First gear on the motor of a throttle drive. Distances run outward from the motor's nose.

- Motor shaft: 3.175 mm diameter, plain, ending at 10.5 mm; its rear end can be backed by an anvil
- Mating wheel: glass-filled nylon, 56 teeth, module 0.8, 20°, profile shift -0.3, from 4.5 to 9.5 mm, 27.2 mm from the motor's axis
- Ratio 4.67 to 1
- Stall torque 0.15 N m, in both directions, with constant small reversals
- Light grease, -30 to 120 °C
- 200,000 a year

Ratio and centre distance call for 12 teeth. An unshifted 20° gear undercuts below 17, and the shift that cures it is (17 - 12)/17 = 0.29, so I use +0.3. That also matches the wheel's -0.3 and keeps the 27.2 mm.

The pinion is 7.5 mm wide, from 3 to 10.5 mm. It overlaps the 5 mm wheel by at least 1 mm at each side, so end play never shortens the mesh, and it ends flush with the shaft.

At stall the teeth carry 0.15 N m / 4.8 mm = 31 N, which free-cutting steel 11SMnPb30 takes unhardened against nylon. It is turned, reamed and parted from bar, then hobbed.

The bore is 3.145 mm, a press fit of 0.03 mm with no key or flat. That is tight enough for the bore to yield a little, and there are 2.5 mm of metal under the teeth. The anvil behind the shaft takes the press force.

The model, in CadQuery:

```python
"""Pinion. z runs outward from its inner end, which sits 3 mm from the motor's nose."""

import cadquery as cq
from math import acos, cos, degrees, pi, radians, sin, tan

PINION = (0.8, 12, 0.3)
BACKLASH = 0.12  # modules, off each gear's teeth
PINION_W = 7.5
PINION_BORE = 3.145


def polar(r, angle):
    return r * cos(radians(angle)), r * sin(radians(angle))


def tip_r(gear):
    return gear[0] * (gear[1] / 2 + 1 + gear[2])


def root_r(gear):
    return tip_r(gear) - 2.25 * gear[0]


def gear_tooth(gear, width):
    """Involute tooth, 20 degrees, centred on +x."""
    module, teeth, shift = gear
    angle, root, tip = radians(20), root_r(gear), tip_r(gear)
    base = module * teeth / 2 * cos(angle)
    involute = lambda a: tan(a) - a
    half = lambda r: degrees((pi / 2 + 2 * shift * tan(angle) - BACKLASH) / teeth + involute(angle) - involute(acos(min(base / r, 1))))
    low = max(base, root + 0.4 * module)
    mid = (low + tip) / 2
    foot = half(root) + degrees(0.25 * module / root)
    return (
        cq.Workplane("XY")
        .moveTo(root - 0.5, 0)
        .lineTo(*polar(root - 0.2, -foot))
        .lineTo(*polar(low, -half(low)))
        .threePointArc(polar(mid, -half(mid)), polar(tip, -half(tip)))
        .lineTo(*polar(tip, half(tip)))
        .threePointArc(polar(mid, half(mid)), polar(low, half(low)))
        .lineTo(*polar(root - 0.2, foot))
        .close()
        .extrude(width)
    )


pinion = cq.Workplane("XY").circle(root_r(PINION)).circle(PINION_BORE / 2).extrude(PINION_W)
tooth = gear_tooth(PINION, PINION_W)
for i in range(PINION[1]):
    pinion = pinion.union(tooth.rotate((0, 0, 0), (0, 0, 1), i * 360 / PINION[1]))

result = pinion
```
